A food belt 1,500 mm wide turns round a small roller at its lower end, just behind a harvester's blade. This part is the roller's body.

- **Belt:** it slides on strips whose tops lie 30 mm above the roller's axis, and must leave them without a step.
- **Side faces:** fixed plates stand 763 from the middle on each side.
- **Ends:** a journal piece closes each end, with a 5 mm collar outside the body. Its spigot is made to suit this part.
- **Bearings:** centred about 795 from the middle.
- **Load:** the belt pulls with 2 kN in each run, 4 kN in all, spread over the width. Keep the sag near 2 mm so that the belt tracks.

Soil and water reach it all day. Quantity: 25 a year.

The slide strips fix the outside at 60 mm, so only the wall is left to choose, and sag decides it. Under 4 kN spread over 1,500 mm, a 10 mm wall sags about 2.0 mm between the roller's ends. A 3 mm wall would sag about 4.6. Solid bar would gain only 0.4 mm and weigh 33 kg instead of 19.

Bending stress is low: 840 N m on 17,000 mm³ is 49 MPa.

The tube is stainless 304, as paint or zinc would wear off under a gritty belt. It is sawn to 1,500, the belt's full width, which leaves 8 mm beyond each journal's collar before the side plates. The ends are plain and square. The 40 mm bore takes the journals' spigots as it comes, and the thick wall gives their welds something to hold.

The model, in build123d:

```python
"""Nose roller tube."""

from build123d import *

BELT_W = 1500
NOSE_R = 30
NOSE_WALL = 10


def bore(at, way, d, depth, mode=Mode.SUBTRACT):
    """A hole from a point along a direction, in the part that is being built."""
    with Locations(Plane(at, z_dir=way).location):
        Cylinder(d / 2, depth, align=(Align.CENTER, Align.CENTER, Align.MIN), mode=mode)


d = 2 * NOSE_R
wall = NOSE_WALL
length = BELT_W
holes = ()

with BuildPart() as tube:
    Cylinder(d / 2, length)
    Cylinder(d / 2 - wall, length, mode=Mode.SUBTRACT)
    for z, size in holes:
        bore((-d / 2, 0, z), (1, 0, 0), size, d)

result = tube.part
```
